Closing the lower end of a pneumatic cylinder, this part also carries the valve bonnet below it. Heights are from the pipe's axis. The housing has a 65 mm mouth with a ledge at 69.5 mm; a circlip 2.5 mm thick holds the cover from below, with its upper face at 60.5 mm. The bonnet's shoulder meets the cover at 57 mm; above it come an M24 x 1.5 thread to 70 mm and a 21.96 mm pilot to 75 mm, tightened to 40 N m. A 13.97 mm stem slides through by 10 mm. O-rings of 60 x 2.5 mm and 14 x 2.5 mm seal housing and stem. When shut, the piston's washer stands at 83.5 mm, and must keep 2 mm of free travel. Air at up to 7 bar presses down with 2.2 kN, and line pressure adds up to 1.2 kN through the bonnet. Wash water reaches the underside. Make 3,000 a year.

Every working surface here is round and shares one axis, so the cover is turned from 304 bar. Rim, pilot bore and both seal grooves come from one chucking, which keeps the stem central in the cylinder.

The disc is 64.9 mm across and ends 0.3 mm short of the ledge, so the circlip can always enter its groove. The outer groove's 61 mm floor squeezes its ring by 20%; the stem's groove, 18.2 mm across, squeezes by 15%.

A 33 mm gland rises to 81.5 mm, exactly 2 mm below the washer. It houses the stem seal above the bonnet's pilot, and a 22 mm bore takes that pilot with 0.04 mm of play. Two flats, 30 mm across, hold the cover while the bonnet is tightened.

The part in CadQuery (millimetres):

```python
"""Cover."""

import cadquery as cq

SPIGOT_D = 24
RELIEF_W = 2.5
PILOT_BORE = 22
MOUTH_D = 65
LEDGE_Z = 69.5
COVER_HUB_D, COVER_HUB_Z, COVER_Z, COVER_STEP_D, COVER_STEP = 33, 57, 60.5, 48, 0.5
COVER_D, COVER_TOP_Z = MOUTH_D - 0.1, LEDGE_Z - 0.3  # end play, so that the circlip always enters its groove
GLAND_D, GLAND_TOP_Z, GLAND_BORE, GLAND_FLATS, GLAND_FLATS_Z, COVER_CHAMFER = 33, 81.5, 14.3, 30, 73.5, 0.2
COVER_RELIEF_D, COVER_RELIEF_Z, COVER_WELL_Z = 24.4, 69, 75.5
COVER_GROOVE = (61, 63.5, 3.15)
STEM_GROOVE = (18.2, 76.9, 3.15)


def disc(d, z0, z1):
    return cq.Workplane("XY", origin=(0, 0, z0)).circle(d / 2).extrude(z1 - z0)


def ring(outer, inner, z0, z1):
    return cq.Workplane("XY", origin=(0, 0, z0)).circle(outer / 2).circle(inner / 2).extrude(z1 - z0)


def flats(across, z0, z1):
    """Two spanner flats."""
    return (
        cq.Workplane("XY", origin=(0, 0, z0))
        .rarray(2 * across, 1, 2, 1)
        .rect(across, 2 * across)
        .extrude(z1 - z0)
    )


cover = (
    disc(COVER_HUB_D, COVER_HUB_Z, COVER_Z).faces("<Z").edges().chamfer(0.5)
    .union(disc(COVER_STEP_D, COVER_Z - COVER_STEP, COVER_Z))
    .union(disc(COVER_D, COVER_Z, COVER_TOP_Z).faces(">Z").edges().chamfer(COVER_CHAMFER))
    .union(disc(GLAND_D, COVER_TOP_Z, GLAND_TOP_Z).faces(">Z").edges().chamfer(0.5))
    .cut(flats(GLAND_FLATS, GLAND_FLATS_Z, GLAND_TOP_Z))
)
floor, z, width = COVER_GROOVE
cover = (
    cover.cut(ring(MOUTH_D, floor, z, z + width))
    .cut(disc(SPIGOT_D, COVER_HUB_Z, COVER_RELIEF_Z))
    .cut(disc(COVER_RELIEF_D, COVER_RELIEF_Z, COVER_RELIEF_Z + RELIEF_W))
    .cut(disc(PILOT_BORE, COVER_RELIEF_Z, COVER_WELL_Z))
    .cut(disc(GLAND_BORE, COVER_WELL_Z, GLAND_TOP_Z))
)
floor, z, width = STEM_GROOVE
cover = cover.cut(disc(floor, z, z + width))

result = cover
```
